Closing the top of a bridge hood, this part also carries a drag chain whose links and lines weigh about 3 kg. The datum is the middle of the hood's front face at the level of the top, y to the rear. The hood's front sheet has its inner face at y = 2, with M4 screws at x 0 and ±370, 11 mm below the top. The rear sheet's inner face is at y = 298, and upright walls stand at x = ±470. From above come M4 screws for a rear cover at x 0 and ±400, y = 286, and for the chain's end at x = −20, y 26 and 70. Nobody can hold a nut underneath. Lines up to 8 mm thick rise through it within x −99 to −81 and y 201 to 228. One goes on each of 120 machines a year.

Every screw is driven from outside and no hand reaches the back, so all threads must be captive. A 2 mm DC01 sheet takes pressed clinch nuts in 5.4 mm holes: three in the front flange, five in the top.

The sheet is bent into a shallow channel, 295 mm wide with two 19 mm flanges. The front flange gives the hood screws something to pull against, 11 mm down. The rear flange stiffens the long free edge. A flat sheet would have no face for the front screws.

The channel is 939 mm long, which leaves 0.5 mm to each upright wall. Its rear flange stops at y = 297, 1 mm short of the rear sheet, so it can be lowered into a welded hood.

The window for the lines is 50 x 70 mm with 12 mm corners, centred at x = −90, y = 208. That keeps the edges at least 15 mm from any line.

The part in CadQuery (millimetres):

```python
"""Beam top."""

import cadquery as cq

CLINCH = {3: (4.2, 6.3, 1.5), 4: (5.4, 7.9, 2), 6: (8.7, 11, 4)}  # self-clinching nuts: hole, body and height
WIDTH = 1000
SHEET = 2
BRIDGE_Y = 100
HOOD_D = 300
HOOD_H = 460
FIN_T = 30
BETWEEN_FINS = WIDTH - 2 * FIN_T
TOP_SPOTS = [(x, HOOD_H - 11) for x in (-370, 0, 370)]
REAR_LAP_SPOTS = [(x, HOOD_D - 14) for x in (-400, 0, 400)]
HOOD_GAP = 1  # between the rear flange and the hood's rear sheet
X_CHAIN_X = -20
X_CHAIN_Y = 148
CHAIN_HOLES = [(0, -22), (0, 22)]


front, rear, low = SHEET, HOOD_D - SHEET - HOOD_GAP, -19
length = BETWEEN_FINS - 1

# Bent sheet; bends have an inner radius of one thickness.
top = (
    cq.Workplane("YZ", origin=(-length / 2, 0, 0))
    .moveTo(rear, low)
    .lineTo(rear, -2 * SHEET)
    .tangentArcPoint((rear - 2 * SHEET, 0), relative=False)
    .lineTo(front + 2 * SHEET, 0)
    .tangentArcPoint((front, -2 * SHEET), relative=False)
    .lineTo(front, low)
    .lineTo(front + SHEET, low)
    .lineTo(front + SHEET, -2 * SHEET)
    .tangentArcPoint((front + 2 * SHEET, -SHEET), relative=False)
    .lineTo(rear - 2 * SHEET, -SHEET)
    .tangentArcPoint((rear - SHEET, -2 * SHEET), relative=False)
    .lineTo(rear - SHEET, low)
    .close()
    .extrude(length)
)

top = top.cut(
    cq.Workplane("XZ", origin=(0, front, 0))
    .pushPoints([(x, z - HOOD_H) for x, z in TOP_SPOTS])
    .circle(CLINCH[4][0] / 2)
    .extrude(-SHEET)
)
top = top.cut(
    cq.Workplane("XY")
    .pushPoints(REAR_LAP_SPOTS + [(x + X_CHAIN_X, y + X_CHAIN_Y - BRIDGE_Y) for x, y in CHAIN_HOLES])
    .circle(CLINCH[4][0] / 2)
    .extrude(-SHEET)
)

# way for the head cables
top = top.cut(
    cq.Workplane("XY", origin=(-90, 208, 0))
    .placeSketch(cq.Sketch().rect(50, 70).vertices().fillet(12))
    .extrude(-SHEET)
)

result = top
```
